Nine copper terminals pass through the round wall of a tap changer's oil compartment. Each is drawn tight from inside by a nut, and the nut needs a flat seat on the hollow wall.

Requirements:
- Wall: 446 mm inside diameter, glass-epoxy.
- Terminal: M20 thread, square to the wall. Its inner end is a contact face 23 mm inside the wall, which must stay clear of the nut.
- Nut: M20, 30 mm across flats, 10 mm high.
- Load: the nut's clamping force. In a fault, 4.4 bar also pushes the terminal outward over a 27 mm circle.
- Surroundings: switching oil with soot in it, up to 105 °C.
- Quantity: 2,700 a year.

A flat nut set straight on this wall would touch at two edges only, with 15² / (2 x 223) = 0.5 mm of space under its middle. The washer fills that gap. One side is flat, and the other is curved to the wall's 223 mm radius, so its thickness runs from 4 mm down to about 3.3 mm.

It is 36 mm across, wider than the nut, with a 20.5 mm hole for the M20 thread. With the nut it takes up 14 of the 23 mm, which leaves the terminal's end standing 9 mm proud. A fault adds 0.44 x π/4 x 27² = 250 N to the clamping force, under 1 MPa on the washer.

I have it compression moulded in BMC, a thermoset that does not melt in hot oil. At 2,700 a year a mould is cheaper than milling the curve on each one. Rim and hole have 1.5° of draft, and the half of the mould that forms both draws off on the curved side.

The part in CadQuery (millimetres):

```python
"""Saddle washer."""

import math
import cadquery as cq

DRAFT = 1.5
CYLINDER_BORE = 446
STUD_D = 20
SADDLE_T = 4


def lean(height):
    """How far a drafted wall falls back over its height."""
    return height * math.tan(math.radians(DRAFT))


def cast_boss(d, z0, z1):
    """Drafted, d across at its free end z1."""
    return (
        cq.Workplane("XZ")
        .polyline([(0, z0), (d / 2 + lean(abs(z1 - z0)), z0), (d / 2, z1), (0, z1)])
        .close()
        .revolve(360, (0, 0, 0), (0, 1, 0))
    )


def make_saddle_washer():
    # gives the terminal's nut a flat seat on the curved wall
    wall = (
        cq.Workplane("YZ", origin=(0, 0, SADDLE_T - CYLINDER_BORE / 2))
        .circle(CYLINDER_BORE / 2)
        .extrude(20, both=True)
    )
    return (
        cast_boss(36, 0, SADDLE_T + 1)
        .intersect(wall)
        .cut(cast_boss(STUD_D + 0.5, SADDLE_T + 1, 0))
    )


result = make_saddle_washer()
```
